This part closes the bottom of the battery bay in a driverless fork truck and carries ballast. The battery itself rests on other parts.

Requirements, measured from the bay's centre:
- It joins two bulkheads 455 mm apart and two side sills 860 mm apart.
- Five ballast blocks, 100 mm high and 45.5 kg each, stand on it at x = 0, ±138 and ±335 mm. Each is held from above by two M16 × 120 bolts at y = ±140 mm.
- No bolt may project below, where the floor is 50 mm away.
- A hydraulic hose needs two clamps at x = 230, y = ±157.5 mm, each with two M6 screws 26 mm apart across the truck.
- A cable mount needs one M5 screw at x = −217, y = 0.
- It stays in the truck for life and needs protection against rust.
- 100 are needed a year.

The floor has to tie four walls together and give ten ballast bolts a thread. I make it a flat S355 plate, 860 × 455 × 25 mm, cut by laser and welded in along all four edges. It is coated with the chassis.

The bolts set the thickness. An M16 × 120 bolt passes through 100 mm of ballast and leaves 20 mm for the thread. In a 25 mm plate it ends 5 mm inside the underside, so nothing hangs towards the road. The ten threads are cut directly in the plate, which saves loose nuts that nobody could hold from below.

The clamp and cable-mount threads are blind: 12 mm of M6 and 10 mm of M5. They leave the underside closed. All of them lie in the gaps between the outer and inner ballast blocks.

The part in OpenSCAD (millimetres):

```openscad
// Battery floor. The bay's centre is at x = 0, y = 647.5; the solid's z counts up from the plate's underside.

$fn = 96;
eps = 0.01;

SIDES = [1, -1];
PITCH = [[5, 0.8], [6, 1]];

HALF = 450;
BAY_FRONT = 420;
BAY_REAR = 875;
FLOOR_T = 25;
SILL_T = 20;
SILL_X = HALF - SILL_T;
TUNNEL_X = 230;
BAY_MIDDLE = (BAY_FRONT + BAY_REAR) / 2;
WEIGHT_X = [-335, -138, 0, 138, 335];
WEIGHT_BOLTS = [[0, -140], [0, 140]];
MOUNT_EAR = 13;
HOSE_CLAMP_SCREWS = [for (side = SIDES) [side * 13, 0]];

TIE_FEET = [[-TUNNEL_X + MOUNT_EAR, BAY_MIDDLE]];
HOSE_CLAMPS = [
    [TUNNEL_X, BAY_FRONT + 70],
    [TUNNEL_X, BAY_REAR - 70],
];


module block(x0, x1, y0, y1, z0, z1) {
    translate([x0, y0, z0])
        cube([x1 - x0, y1 - y0, z1 - z0]);
}

module holes(d, points) {
    for (p = points)
        translate([p[0], p[1], -eps])
            cylinder(d = d, h = FLOOR_T + 2 * eps);
}

// A blind tapped hole, down from z = 0, that ends in the drill's point.
module tapped(d, depth) {
    pitch = lookup(d, PITCH);
    drill = d - pitch;
    drill_depth = depth + 3 * pitch;
    rotate_extrude()
        polygon([
            [0, eps],
            [0, -drill_depth - 0.3 * drill],
            [drill / 2, -drill_depth],
            [drill / 2, -depth],
            [d / 2, -depth],
            [d / 2, eps],
        ]);
}

module tap_for_holds() {
    // Tie screw
    for (foot = TIE_FEET)
        translate([foot[0], foot[1], FLOOR_T])
            tapped(5, 10);
    // Hose clamp screws
    for (clamp = HOSE_CLAMPS, screw = HOSE_CLAMP_SCREWS)
        translate([clamp[0] + screw[0], clamp[1] + screw[1], FLOOR_T])
            tapped(6, 12);
}


difference() {
    block(-SILL_X, SILL_X, BAY_FRONT, BAY_REAR, 0, FLOOR_T);
    holes(16, [for (x = WEIGHT_X, bolt = WEIGHT_BOLTS) bolt + [x, BAY_MIDDLE]]);
    tap_for_holds();
}
```
